A syringe pump's carriage slides on two steel rods and is pushed by a screw. The syringe lies well to one side of that screw, so the carriage tries to cock. This part guides it on the main rod and takes that moment. The second rod only keeps the carriage from turning.

- Main rod: 6.35 mm, ground and oiled.
- Seat: a 9 mm reamed hole through the aluminium carriage, which is 16 mm thick.
- Load: 78 N at 43.3 mm from the screw, or 3.4 N·m.
- Drag on the rod: at most 40 N with a friction of 0.15.
- Speed: up to 0.8 mm/s, over 111 mm.
- Room: in front of the carriage, 11 mm across and 22 mm long, round the rod. Behind it, nothing may stand out.
- 800 a year.

Drag falls as the guided length grows. A bush flush with the carriage guides over 15.4 mm between its chamfers. Each end then presses with 219 N, and the drag is 2 x 0.15 x 219 = 66 N, which is too much. So the sleeve runs on 16.5 mm in front of the carriage. Over 31.9 mm the ends carry 106 N and the drag is 32 N.

The part in the carriage is 9.04 mm across, for a press fit of 0.04 mm. The part in front is 10.2 mm, inside the 11 mm allowed. The step between them meets the carriage's face and sets the depth.

The bore of 6.4 mm leaves 0.05 mm on the rod, and 0.3 mm chamfers lead oil in. Phosphor bronze runs well on oiled steel at this slow speed and bears the edge load. It is turned with its bore 0.1 mm small, pressed into the carriage, and only then reamed to 6.4 mm, so that one straight bore runs through both parts. Reamed before, the bore would close by about 0.02 mm in the carriage, half the interference, and leave only 0.03 mm on the rod there.

CAD program (CadQuery, mm):

```python
"""Sleeve. The long front bush; it keeps the pusher from cocking."""

import cadquery as cq

ROD_BORE = 6.4
LEAD_IN, EDGE, PRESS = 0.3, 0.3, 0.04           # chamfers of bores and of edges; interference of the pusher's bushes
PUSHER_T = 16
BUSH_SEAT, SLEEVE_D, SLEEVE_OUT = 9, 10.2, 16.5

result = (
    cq.Workplane("XY")
    .circle((BUSH_SEAT + PRESS) / 2)
    .extrude(PUSHER_T)
    .faces(">Z")
    .workplane()
    .circle(SLEEVE_D / 2)
    .extrude(SLEEVE_OUT)
    .faces("<Z or >Z")
    .edges()
    .chamfer(EDGE)
    .faces(">Z")
    .workplane()
    .hole(ROD_BORE)
    .edges("%CIRCLE")
    .edges(cq.selectors.RadiusNthSelector(0))
    .chamfer(LEAD_IN)
)
```
